- Task: four rods hold an air cylinder together, between its base and its cover.
- Datum: top face of the base, on the rod's axis.
- Base: aluminium plate, 14 mm thick, below the datum. The rods go in before the barrel is lowered over them.
- Barrel: stands on the datum face, 145.5 mm high. Each rod runs in a 10.2 mm channel that is open to the outside through an 8 mm slit.
- Cover: 3.5 mm plate on top of the barrel, with a 6.6 mm hole over each rod. It must clamp firmly onto the barrel and come off for service.
- Load: 7 bar acts under the cover on an 85 mm circle, 0.7 × 5,675 = 4.0 kN, so 1.0 kN a rod.
- Conditions: plant room air, up to 80 °C.
- Output: 1,600 a year.

The cover has to press on the barrel and not on the rods. Each rod therefore ends 145 mm above the base, 0.5 mm short of the barrel's top, and a screw through the cover pulls the joint tight.

The rod is turned from 304 bar, 9.525 mm across. That leaves 0.3 mm all round in the channel, and the 8 mm slit is too narrow for the rod to slip out. It also leaves 1.8 mm of wall round the M6 thread in the upper end.

The lower end is an M6 stud 11 mm long, which stays within the 14 mm plate, and the rod's shoulder seats on the base. A 4.6 mm relief beside the shoulder lets the thread run out. It is the weakest section. The air adds 1,000 N / 16.6 mm² = 60 MPa there, which leaves most of 304's yield for the clamping force.

Two flats, 5.5 mm apart and 8 mm long, let a spanner tighten the rod before the barrel goes on.

The model, in CadQuery:

```python
"""Tie rod. M6 into the base, tapped M6 for the cover's screw."""

import cadquery as cq

CYL_H = 145.5
TIE_D = 9.525
TIE_STUD = 11
TIE_FLATS = 5.5
TIE_FLATS_Z = 15.5
TIE_FLATS_L = 8

r, top = TIE_D / 2, CYL_H - 0.5
rod = (
    cq.Workplane("XZ")
    .polyline([(0, -TIE_STUD), (2.3, -TIE_STUD), (3, 0.7 - TIE_STUD), (3, -2), (2.3, -2), (2.3, 0), (r, 0), (r, top), (0, top)])
    .close()
    .revolve(360, (0, 0, 0), (0, 1, 0))
    .faces(">Z")
    .workplane(origin=(0, 0, top))
    .hole(6, 15)
)

# spanner flats
flats = (
    cq.Workplane("XY", origin=(0, 0, TIE_FLATS_Z))
    .rarray(1, TIE_FLATS + TIE_D, 1, 2)
    .rect(2 * TIE_D, TIE_D)
    .extrude(TIE_FLATS_L)
)

result = rod.cut(flats)
```
